In a small hollow robot joint, a sleeve has to do two things: keep the wires off the fast rotor, and carry the slow output's angle to an encoder at the rear. Distances run back from the output face.

- Front: a 10.04 mm bonding seat in the output, with a stop at 2 mm.
- Rear: the encoder's hub slides over the sleeve with a 10.04 mm bore and stops on its end. It covers the last 4 mm and is 11.6 mm outside there. That end must lie at 50.7 mm, to leave the magnetic ring 0.5 mm from its reader.
- The rotor around the sleeve has a 12.25 mm bore, ends at 50.4 mm and spins at up to 3,000 rpm.
- A cable's plug, 7.5 × 3.6 mm, must pass through.
- Required: 240 a year.

The seats ask for 10 mm outside. The plug measures 8.3 mm across its corners, so a 1 mm wall, with an 8 mm bore, would stop it. A 0.5 mm wall leaves 9 mm and lets it through.

Drawn tube comes in that size with both diameters finished. Turning such a thin wall from bar would be slow and would gain nothing. I choose stainless 304: it is stiff for its wall, doesn't rust beside the wires, and is only weakly magnetic after drawing, which matters inside a magnetic encoder ring.

The one size that counts is the length, 48.7 mm. The tube stops in the output at one end, and the hub stops on it at the other, so the length sets the encoder's gap with no shims. Both ends are therefore faced on the lathe. Around the bare tube, 1.1 mm of air separates it from the rotor. The tightest place is at the rear, where the hub reaches 3.7 mm into the rotor and leaves 0.325 mm a side.

The model, in CadQuery:

```python
"""Small cable tube."""

import cadquery as cq

plate = 5  # thickness of the ring that it is bolted into
gear = 16  # lengths of gear and motor housing
motor = 19
tube = 10  # cable tube, outside
brake = 6.5  # brake, height

CAP_WALL = 1.5
TUBE_WALL = 0.5
BOARD = 1.6
ENCODER_ROOM = 3.4
READ_GAP = 0.5
RING_T = 1.2

face = -plate - 1  # mounting face
gear_end = face - gear
wall = gear_end - motor  # the housing's rear face
back = wall - CAP_WALL  # the brake stands here
rings = back - brake  # the encoder rings begin here
deck = rings - ENCODER_ROOM - BOARD  # the driver's rear face
track = deck + BOARD + READ_GAP  # the encoder rings' magnetised faces
bore = tube - 2 * TUBE_WALL

rear, front = track + RING_T, -2

result = (
    cq.Workplane("XY")
    .workplane(offset=rear)
    .circle(tube / 2)
    .circle(bore / 2)
    .extrude(front - rear)
)
```
